Inside each wheel of a small rover, this piece takes the torque from the gearmotor's shaft to a floating plastic slider. Datum: the motor's front face; z along the shaft.

- Shaft: 2 mm in diameter, with a flat 0.75 mm from the axis, from z = 3 to 9.
- Two screw heads stand 3.5 mm either side of the axis, 3.2 mm wide, up to z = 3.8.
- The slider lies at z = 4.8 to 7.3. Its slot is 3.64 mm wide and 8.2 mm long.
- Round both is a pocket 8.6 mm across its narrow way, which turns with the wheel and closes at z = 7.6.
- Wheel and shaft may be 0.3 mm out of line either way, and as much along the axis. No side load or thrust may reach the motor.
- Torque is 0.1 N m, and 0.2 N m when stalled.
- Eight a year.

Torque has to pass from a 2 mm shaft, so the bore decides the material. At stall the flat takes 0.2 N m / 0.44 mm = 450 N over half its width, 0.66 x 4.2 mm, or about 160 MPa on average. That calls for a metal, and I take 303 stainless, turned, with the tang's flats milled and the D-shaped bore broached right through. The whole 4.2 mm length then bears on the flat. No set screw: the dog floats along the shaft, so it can't push on the motor.

The first 1.1 mm is a nose only 3.4 mm across, which passes between the two screw heads. Above them an 8 mm disc, 0.6 mm thick, carries the slider and leaves 0.3 mm to the pocket each way, the misalignment asked for. The tang is 2.5 mm high, as thick as the slider, and 3.59 mm across its flats, so that it slides in the slot with 0.05 mm of play.

The part in build123d (millimetres):

```python
"""Drive dog. With the slider and the hub's pocket it makes an Oldham coupling, so that the gearhead gets no thrust and no side load. It floats on the shaft's flat. z = 0 is the end of its nose, 3.1 mm from the motor's front face."""

from build123d import *

JOURNAL_PLAY = 0.01  # between the bore and the shaft's flat; also taken off the tang's width
SHAFT_D = 2
SHAFT_FLAT = 0.75
STRUT_T = 5.5
DOG_NOSE, DOG_DISC, DOG_TANG = (3.4, 1.1), (8, 0.6), (6.4, 3.6)
SLIDER = (11.2, 8, 2.5)
ON_TOP = (Align.CENTER, Align.CENTER, Align.MIN)


def section(*corners):
    """Half a turned piece's section, from corners (diameter, z) or (diameter, z, chamfer)."""
    places, points = [Vector(c[0] / 2, c[1]) for c in corners], []
    for k, (corner, here) in enumerate(zip(corners, places)):
        ends = places[k - 1], places[(k + 1) % len(places)]
        points += [here + (end - here).normalized() * corner[2] for end in ends] if len(corner) > 2 else [here]
    with BuildSketch(Plane.XZ) as sketch:
        Polygon(*[(p.X, p.Y) for p in points], align=None)
    return sketch.sketch


def shaft_bore():
    """A broached hole through the piece, which bears over its whole length on the flat of the motor's shaft."""
    with BuildSketch() as bore:
        Circle(SHAFT_D / 2)
        with Locations((SHAFT_FLAT + JOURNAL_PLAY, 0)):
            Rectangle(SHAFT_D, SHAFT_D, align=(Align.MIN, Align.CENTER), mode=Mode.SUBTRACT)
    return bore.sketch


def flats(seat, start):
    """Two flats on a round seat, from start upward."""
    diameter, across = seat
    with Locations(*[(0, j * (across + diameter - JOURNAL_PLAY) / 2, start) for j in (-1, 1)]):
        Box(diameter, diameter, 2 * STRUT_T, align=ON_TOP, mode=Mode.SUBTRACT)


(nose, neck), (disc, thick) = DOG_NOSE, DOG_DISC
top, end = neck + thick, neck + thick + SLIDER[2]
with BuildPart() as dog:
    revolve(section((0, 0), (nose, 0), (nose, neck), (disc, neck), (disc, top), (DOG_TANG[0], top), (DOG_TANG[0], end), (0, end)), Axis.Z)
    flats(DOG_TANG, top)
    extrude(shaft_bore(), amount=end, mode=Mode.SUBTRACT)

result = dog.part
```
